The electronics in a figure's back need a carrier, 20 a year. It is screwed to the rear of a 40 mm square spine, its corners rounded to 7.5 mm, with M4 threads at heights 0 and 140, on the centre line. Seen from behind, x runs to the right.

It holds:
- a power board, 170 x 56, centred at (0, 101), with M3 holes on 160 x 46 and at (±30, +12.5) and (±20, -12.5) from its centre;
- a controller, 78 x 58, centred at (48, 21), holes on 58 x 49;
- a converter, 60 x 90, centred at (-55, 25), lying flat, M3 holes 40 mm above and below its centre.

The boards need at least 5 mm of air behind them. A hatch is fastened with M3 screws at (±93, -1) and (±93, 141).

All screws go in from behind, with no access to the front. Pushing in a plug takes 50 N. The surrounding shell leaves 130 mm either side.

Screws from one side only mean that every thread must already be in the tray. I press in twelve standoffs for the boards and six clinch nuts for converter and hatch. 5052 aluminium is soft enough to grip them and bends without cracking.

The sheet is 2 mm. A plug pushed at the controller's outer edge, 74.5 mm beyond the flat of the spine, bends it with 3.7 N m. The controller sits low, so at 45 degrees the load spreads over some 116 mm of the tray's height, 42 mm down to its foot and 74.5 mm up: 48 MPa, and about 1.3 mm of give. That is acceptable for plugging in.

The tray is 208 mm wide, which reaches the hatch screws at ±93. Both upright edges are bent up 12 mm with a 2 mm radius and keep the sides straight. It is laser-cut, and the holes for standoffs and nuts are drilled afterwards, because pressed fasteners need round, true holes. Of the two 4.5 mm holes for the spine, one lies between controller and converter and one above the power board, where a driver reaches them.

CAD program (CadQuery, mm):

```python
"""Board tray. Its face toward the back is z = 0; y is the height above the floor, and the brief's height 0 is y = 1205."""

import cadquery as cq


def corners(w, h, x=0, y=0):
    return [(x + a * w / 2, y + b * h / 2) for a, b in ((-1, -1), (1, -1), (1, 1), (-1, 1))]


CLEAR = {2: 2.4, 2.5: 2.9, 3: 3.4, 4: 4.5, 5: 5.5, 6: 6.6, 8: 9, 10: 11}


def u_section(inside, t, r, foot, top, start, length):
    """A U of sheet that stands on z = foot, is open toward top and runs along y from start."""
    outer = (
        cq.Workplane("XY")
        .box(inside + 2 * t, length, top - foot, centered=(True, False, False))
        .translate((0, start, foot))
        .faces("<Z").edges("|Y").fillet(r + t)
    )
    inner = (
        cq.Workplane("XY")
        .box(inside, length, top - foot - t, centered=(True, False, False))
        .translate((0, start, foot + t))
        .faces("<Z").edges("|Y").fillet(r)
    )
    return outer.cut(inner)


TRAY_BOLTS = (1205, 1345)
STANDOFF_D = 4.2
POWER_BOARD_AT = (0, 1306)
POWER_BOARD_HOLES = corners(160, 46) + [(-30, 12.5), (30, 12.5), (-20, -12.5), (20, -12.5)]
CONTROLLER_AT = (48, 1226)
CONTROLLER_HOLES = corners(58, 49)
CONVERTER_AT = (-55, 1230)
CONVERTER_EARS = [(0, -40), (0, 40)]
HATCH_SCREWS = [(s * 93, z) for s in (1, -1) for z in (1204, 1346)]
TRAY_STANDOFFS = [(x + u, y + v) for (x, y), pattern in ((POWER_BOARD_AT, POWER_BOARD_HOLES), (CONTROLLER_AT, CONTROLLER_HOLES)) for u, v in pattern]
CONVERTER_SCREWS = [(CONVERTER_AT[0] + u, CONVERTER_AT[1] + v) for u, v in CONVERTER_EARS]

result = (
    u_section(204, 2, 2, -2, 12, 1184, 176)
    .copyWorkplane(cq.Workplane("XY"))
    .pushPoints(TRAY_STANDOFFS + CONVERTER_SCREWS + HATCH_SCREWS)
    .hole(STANDOFF_D)
    .pushPoints([(0, z) for z in TRAY_BOLTS])
    .hole(CLEAR[4])
)
```
